Three links turn a crank's quarter turn into the outward stroke of three legs in a small wheel. Depths are from the legs' rear faces.

- One end runs on a 4 mm crank pin at 13.5 mm from the axle. This pin spans depth 3.9 to 6.9, where the crank plate begins.
- The other runs on a 4 mm pin in the leg, which ends at depth 3.0.
- The pins are 20.5 mm apart.
- The leg's pin moves from 32.9 to 11.8 mm from the axle. At 11.8, the link's crank end passes behind the next leg's pin and link.
- An 8 mm shaft fills the axle's centre.
- Worst load: 630 N along the link, either way, when a foot jams.
- 15 a year, in view, so it should look finished.

At 630 N on so small a section, printed plastic is out. I mill the link from 6061-T6 bar and anodise it. Both eyes are reamed from one zero, which keeps their distance true.

The two pins lie at different depths, so the link is stepped. Each eye is 2.8 mm thick and the middle is 6.3, which leaves 0.7 mm where the eyes of two links pass. The eyes are 7.2 mm wide, with 3.1 × 2.8 mm of metal beside the 4.1 mm bore: 73 MPa in tension. The step adds bending, so the full thickness starts only 5.5 mm from each pin, with a radius at its foot.

With the legs in, the line between the pins passes 7.4 mm from the axle. A straight link, 3.6 mm to a side, would cut about 0.2 mm into the shaft. A bow of 1 mm leaves about 0.8 mm of air.

The model, in CadQuery:

```python
"""Link. Cranked, so that its crank end passes behind the next leg's pin. Origin at the crank pin, on the link's front, which lies 0.3 behind the legs' rear faces; +y runs to the rear."""

import cadquery as cq

GAP = 0.3  # chamfer of each bore, on the side where its pin enters
GUIDE_PIN_JOURNAL = (4, 3)  # carries the link
CRANK_PIN = (4, 12)
LINK_L = 20.5
LINK_T = 2.8  # of each eye
LINK_PASS = 0.7  # between two eyes that pass each other
LINK_W = 7.2
LINK_BOW = 1  # clears the shaft when closed
LINK_STEP = (5.5, 0.76)  # from each pin to the full thickness, and the radius at the step's foot
RUN = 0.1  # play of a reamed hole on a dowel
LINK_FULL = 2 * LINK_T + LINK_PASS

step, corner = LINK_STEP
half = LINK_W / 2
spine_r = ((LINK_L / 2) ** 2 + LINK_BOW**2) / (2 * LINK_BOW)
# from each pin to the ends of its round, square to the spine
dx = half * (LINK_L / 2) / spine_r
dz = half * (spine_r - LINK_BOW) / spine_r

# the bowed slot with both bores; a negative extrusion runs to the rear
link = (
    cq.Workplane("XZ")
    .moveTo(-dx, -dz)
    .threePointArc((LINK_L / 2, -LINK_BOW - half), (LINK_L + dx, -dz))
    .threePointArc((LINK_L + dz, dx), (LINK_L - dx, dz))
    .threePointArc((LINK_L / 2, -LINK_BOW + half), (dx, dz))
    .threePointArc((-dz, dx), (-dx, -dz))
    .close()
    .moveTo(0, 0)
    .circle((CRANK_PIN[0] + RUN) / 2)
    .moveTo(LINK_L, 0)
    .circle((GUIDE_PIN_JOURNAL[0] + RUN) / 2)
    .extrude(-LINK_FULL)
)

# the steps: in front of the crank eye and behind the guide eye
relief = cq.Workplane("XY").box(LINK_L, LINK_L, 2 * LINK_L).edges("|Z").fillet(corner)
link = link.cut(relief.translate((step - LINK_L / 2, LINK_FULL - LINK_T - LINK_L / 2, 0)))
link = link.cut(relief.translate((LINK_L - step + LINK_L / 2, LINK_T + LINK_L / 2, 0)))

# the bores are the smallest circles on the front and rear faces
link = link.faces("<Y or >Y").edges(cq.selectors.RadiusNthSelector(0)).chamfer(GAP)

result = link
```
